This bar closes one gap in the side of a boat's propeller guard, so that a 12 mm finger can't get in. Weed and fishing line must slide off it when the boat runs ahead.

Coordinates: out from the centreline / down from the hull's underside; y forward from the transom.

- Neighbouring 3 mm bars: centres at 24.6/42.4 and 29.5/14.3.
- Two stainless hoops, 6 mm wide, at y 74 and 144. Their inner face is 31 mm out, and below 26 mm down it curves in with that radius.
- Forward it joins a 2 mm stainless plate against the hull, free at 29 mm out from y 180 to 218. The plate may be slotted.
- It may meet a snag at the full 20 N of thrust.
- Fresh water; 300 a year, for both sides.

I use 3 mm stainless 304 wire, laid inside the hoops at 29.4/28.8. The gaps to its neighbours are then 11.4 and 11.5 mm, both under 12.

From y 71, flush with the aft hoop's edge, it runs level to y 152, just past the forward hoop. Then it rises at 35 degrees to the plate, so weed meets a slope and no blunt end. A level toe of 8 mm lies sunk in a slot of the plate, from about y 191 to 199, which gives a long weld and stays inside the free stretch.

The hoops leave 64 mm between them. With 20 N in the middle, 20 x 64 / 4 = 320 N mm on 2.65 mm³ is 121 MPa, under the yield of about 205. It bends by 0.14 mm, so the gap still stops the finger.

All bends have a 6 mm centre radius and lie in one plane, so one piece fits both sides.

CAD program (build123d, mm):

```python
"""Guard middle bar, drawn on x = 0; it is welded in 29.4 mm out from the centreline, on either side.
y runs forward from the transom, z up from the hull's underside, so what lies below the hull is negative."""

import math
from build123d import *

GUARD_WIRE = 3
HOOP_STRIP = (2, 6)  # thickness, width
GUARD_R, GUARD_Z = 32, -26  # radius and centre of the hoops
HOOPS_Y = (74, 144)
BAR_R = GUARD_R - (HOOP_STRIP[0] + GUARD_WIRE) / 2  # the bars lie inside the hoops
BAR_PITCH = 14.5
BAR_Y = (HOOPS_Y[0] - HOOP_STRIP[1] / 2, 152)  # aft end, bend
BAR_RAMP, BAR_BEND = 35, 6  # from its bend each bar rises toward the hull, and sheds weed and line
BAR_TOE = (8, -1.6)  # each side bar ends level, sunk in a slot of the plate against the hull: length, z
KEEL_BAR_END = -19.5  # z of its tip


def slope(degrees):
    return math.tan(math.radians(degrees))


def bar_seat(number):
    """x and z of a guard bar on the hoops, counted to starboard from the keel bar."""
    angle = min(number * BAR_PITCH / BAR_R, math.pi / 2)
    return BAR_R * math.sin(angle), GUARD_Z - BAR_R * math.cos(angle) + (number * BAR_PITCH - angle * BAR_R)


def bar_path(number):
    """y and z of its aft end, its bends and its tip."""
    z, end = bar_seat(number)[1], BAR_TOE[1] if number else KEEL_BAR_END
    y = BAR_Y[1] + (end - z) / slope(BAR_RAMP)
    ramp = [(BAR_Y[0], z), (BAR_Y[1], z), (y, end)]
    return [*ramp, (y + BAR_TOE[0], end)] if number else ramp


number = 3

corners = bar_path(number)
with BuildPart() as bar:
    with BuildLine(Plane.YZ) as path:
        FilletPolyline(*corners, radius=BAR_BEND)
    with BuildSketch(Plane((0, *corners[0]), z_dir=(0, 1, 0))):
        Circle(GUARD_WIRE / 2)
    sweep(path=path.line)

result = bar.part
```
